To stop a balance's beam from swinging for minutes, a plate on its tip moves between two magnets and is braked by eddy currents. At rest there must be no force on it.

Datum: a point 0.4 mm below the fulcrum, x along the beam, z up. The beam's tip offers a flat tongue up to x = 224, from z = -5 to 9, with M2 threads at (208, 3) and (218, 3) for brass screws, as the magnets would pull on steel ones. The frame behind it ends at x = 201. The magnets are 12 mm across, centred at x = 235, z = 0. Housing walls leave 5 mm between them, and the slot, open above and below, ends at x = 244.5.

The beam tilts 2° up and down and can wander 0.7 mm sideways; the tongue's face leans 1°. Every gram here must be balanced on the short arm. 20,000 a year.

The plate must conduct well and not be magnetic. Aluminium 5052 does both at about 4 g; copper of the same size would weigh over 13 g.

At the magnets, 2° moves the plate 235 x sin 2° = 8.2 mm. With the magnet's 6 mm radius the field sweeps 14.2 mm above and below the middle. The paddle runs from z = -28 to 26, so up to x = 237 at least 11 mm of metal is left above and below the field, where the currents can close. Beyond that the cut corners narrow it: at the magnet's outer edge, x = 241, 8 mm is left with the beam level, but under 1 mm when the beam is fully down.

It is 1.5 mm thick. In the 5 mm gap that leaves 1.75 mm a side, enough for the lean and the wander. The tip ends at x = 241.5, 3 mm short of the slot's end, and its corners are cut back. A narrow strip, 8 mm high, carries two 2.4 mm holes for the screws. The outline is flat, so one stroke pierces and blanks it.

CAD program (CadQuery, mm):

```python
"""Damper vane, drawn flat: x is the brief's x, and y is the brief's z."""

import cadquery as cq

M2_CLEAR = 2.4
VANE_T = 1.5
VANE_SCREWS = [(208, 3), (218, 3)]
VANE = [(203.5, -1, 1), (224.5, -1, 1), (224.5, -28, 2), (237, -28, 2), (241.5, -8, 2), (241.5, 6, 2), (237, 26, 2),
        (224.5, 26, 2), (224.5, 7, 1), (203.5, 7, 1)]

sheet = cq.Workplane("XY").polyline([p[:2] for p in VANE]).close().extrude(VANE_T)
for x, y, radius in VANE:
    corner = cq.selectors.NearestToPointSelector((x, y, VANE_T / 2))
    sheet = sheet.edges("|Z").edges(corner).fillet(radius)

holes = cq.Workplane("XY").pushPoints(VANE_SCREWS).circle(M2_CLEAR / 2).extrude(VANE_T)

result = sheet.cut(holes)
```
